A hollow arm holds a distance sensor out over a spray head. Its back and top are one bent strip and its underside another, both 49 mm wide. You design the wall that closes each side, welded to both strips.

Measure forward from the arm's rear face and up from the plate it stands on, in mm. The rear strip rises to 87 and turns forward with a 24 outside radius. The arm ends at 188. A belt cover, 30 high, starts at 88 and must stay clear by 10 or more. The arm slips over a foot block, 14 high, with M4 threads in its sides at 9 and 27, 7 up. The sensor has M3 threads in one side only, at 146 and 171, 66 up.

The sensor weighs 60 g and gives off 1 W, and the sun adds to that. Three arms a machine, so 600 walls a year.

With 60 g to carry, stiffness comes from the closed box, and thin sheet is enough. I use 1.5 mm DC01, which welds easily to the strips. The wall stays flat and its holes don't depend on the side, so one laser-cut blank does for left and right. The price is two open M3 holes on the side where the sensor has no threads.

The outline is an L lying face down. A neck 36 mm wide drops over the foot block, with two 4.5 mm holes for its screws. The long limb runs from 44 to 87 mm up, which leaves 14 mm above the belt cover. The upper rear corner has the strip's 24 mm radius, so the weld follows one edge.

Four upright slots, 5 × 22 mm, lie between sensor and foot and let warm air out. Two 3.4 mm holes near the front hold the sensor.

The model, in build123d:

```python
"""Sensor arm cheek, the wall that closes one side of the arm.

Places are counted from the machine's origin, with Y rearward and Z up: the arm's rear face lies at y = -524,
its front end at y = -712, and the top of the plate it stands on at z = 662. The sheet's middle is at x = 0.
"""

from build123d import *

X = Vector(1, 0, 0)
CUT = Mode.SUBTRACT
CLEAR = {3: 3.4, 4: 4.5, 5: 5.5, 6: 6.6, 8: 9, 10: 11}


def both(half):
    return (-half, half)


def grid(us, vs):
    return [(u, v) for u in us for v in vs]


TOP_Z = (648, 662)
WALL = 1.5
SENSOR_ARM_R = 24
SENSOR_ARM_Y = (-712, -560, -524)
SENSOR_ARM_Z = (706, 749)
RANGER_Z = 728
ARM_FOOT_H = 14
SENSOR_ARM_SCREWS, RANGER_SCREWS = grid((-551, -533), [TOP_Z[1] + ARM_FOOT_H / 2]), grid((-695, -670), [RANGER_Z])


def plane(axis, level):
    return Plane.YZ.offset(level) if axis.X else Plane.XZ.offset(-level) if axis.Y else Plane.XY.offset(level)


def outline(where, corners):
    """A sketch through corners (u, v), or (u, v, radius) where they are rounded."""
    with BuildSketch(where) as sketch:
        with BuildLine():
            Polyline([c[:2] for c in corners], close=True)
        make_face()
        for u, v, radius in (c for c in corners if len(c) == 3 and c[2]):
            fillet(sketch.vertices().sort_by_distance((u, v, 0))[0], radius)
    return sketch.sketch


def prism(axis, span, corners, mode=Mode.ADD):
    extrude(outline(plane(axis, min(span)), corners), amount=max(span) - min(span), dir=axis, mode=mode)


def rods(axis, span, d, spots=((0, 0),), mode=Mode.ADD):
    with BuildSketch(plane(axis, min(span))) as sketch:
        with Locations(*spots):
            Circle(d / 2)
    extrude(sketch.sketch, amount=max(span) - min(span), dir=axis, mode=mode)


def holes(axis, span, d, spots=((0, 0),)):
    rods(axis, span, d, spots, CUT)


def slots(axis, span, length, width, spots, turn=0, mode=CUT):
    with BuildSketch(plane(axis, min(span))) as sketch:
        with Locations(*spots):
            SlotOverall(length, width, rotation=turn)
    extrude(sketch.sketch, amount=max(span) - min(span), dir=axis, mode=mode)


(front, knee, back), (low, top), xs = SENSOR_ARM_Y, SENSOR_ARM_Z, both(WALL / 2)
with BuildPart() as cheek:
    prism(X, xs, [(front, low, 2), (knee, low, 2), (knee, TOP_Z[1]), (back, TOP_Z[1]), (back, top, SENSOR_ARM_R), (front, top, 2)])
    slots(X, xs, 22, 5, grid((-648, -622, -596, -570), [(low + top) / 2]), 90)  # vents
    holes(X, xs, CLEAR[3], RANGER_SCREWS)
    holes(X, xs, CLEAR[4], SENSOR_ARM_SCREWS)

result = cheek.part
```
